- Gives a toy's plastic drive wheel its grip on smooth floors and carpet.
- Wheel: groove 3.5 mm wide, floor 17.4 mm across, between flanges 20 mm across. Four keys, evenly spaced, cross the floor; each is 1.2 mm wide and 0.6 mm high.
- It goes on over a flange by hand, without glue, and must not come off in a child's hands.
- Only this piece may touch a flat floor, not the flanges.
- Load: 8 N at most on one wheel; 0.08 N m when the drive stalls.
- Housing: 11.4 mm from the axle at the closest.
- Quantity: 600,000 a year.

Grip and stretch both point to natural rubber, pressed in a simple two-part mould. The ring is moulded 16.9 mm inside, 0.5 mm under the groove's floor, so it sits with about 3% of stretch. Passing the 20 mm flange stretches it by 18%, which this rubber takes easily.

Outside it is moulded to 20.4 mm. Fitted, it grows to 20.8 mm and stands 0.4 mm above the flanges all round, to keep them off a flat floor; under 8 N this is to be tested. It fills the groove's 3.5 mm width, and its outer edges are rounded to 0.4 mm.

Four notches on the inside take the wheel's keys. At stall the tread pulls with 80 N mm / 10.4 mm = 7.7 N, and the keys carry that without relying on the stretch.

The model, in OpenSCAD:

```openscad
// Tyre.

$fn = 192;

BORE_LEAD = 0.2;
GROOVE = [-17, -13.5];
TYRE_D = 20.4;  // stands proud of the roller
TYRE_EDGE_R = 0.4;
GROOVE_D = 17.4;
GROOVE_DRAFT = 0.05;
// keys in the groove drive the tyre
TYRE_STRETCH = 0.5;
KEYS = 4;
KEY_W = 1.2;
KEY_H = 0.6;

// The keys across the groove's floor, and the tyre's notches for them.
module key_outline() {
    for (i = [0 : KEYS - 1])
        rotate(i * 360 / KEYS)
            translate([GROOVE_D / 2, 0])
                offset(r = BORE_LEAD) offset(delta = -BORE_LEAD)
                    square([2 * KEY_H, KEY_W], center = true);
}

// Half section of the ring, its outer edges rounded.
module tyre_profile() {
    bore_r = (GROOVE_D - TYRE_STRETCH) / 2;  // as moulded; stretched on, the tyre is 20.8 across
    edge_x = TYRE_D / 2 - TYRE_EDGE_R;
    hull() {
        translate([bore_r, GROOVE[0]])
            square([edge_x - bore_r, GROOVE[1] - GROOVE[0]]);
        for (z = [GROOVE[0] + TYRE_EDGE_R, GROOVE[1] - TYRE_EDGE_R])
            translate([edge_x, z])
                circle(r = TYRE_EDGE_R);
    }
}

module tyre() {
    difference() {
        rotate_extrude() tyre_profile();
        translate([0, 0, GROOVE[0] - GROOVE_DRAFT])
            linear_extrude(height = GROOVE[1] - GROOVE[0] + 2 * GROOVE_DRAFT)
                key_outline();
    }
}

tyre();
```
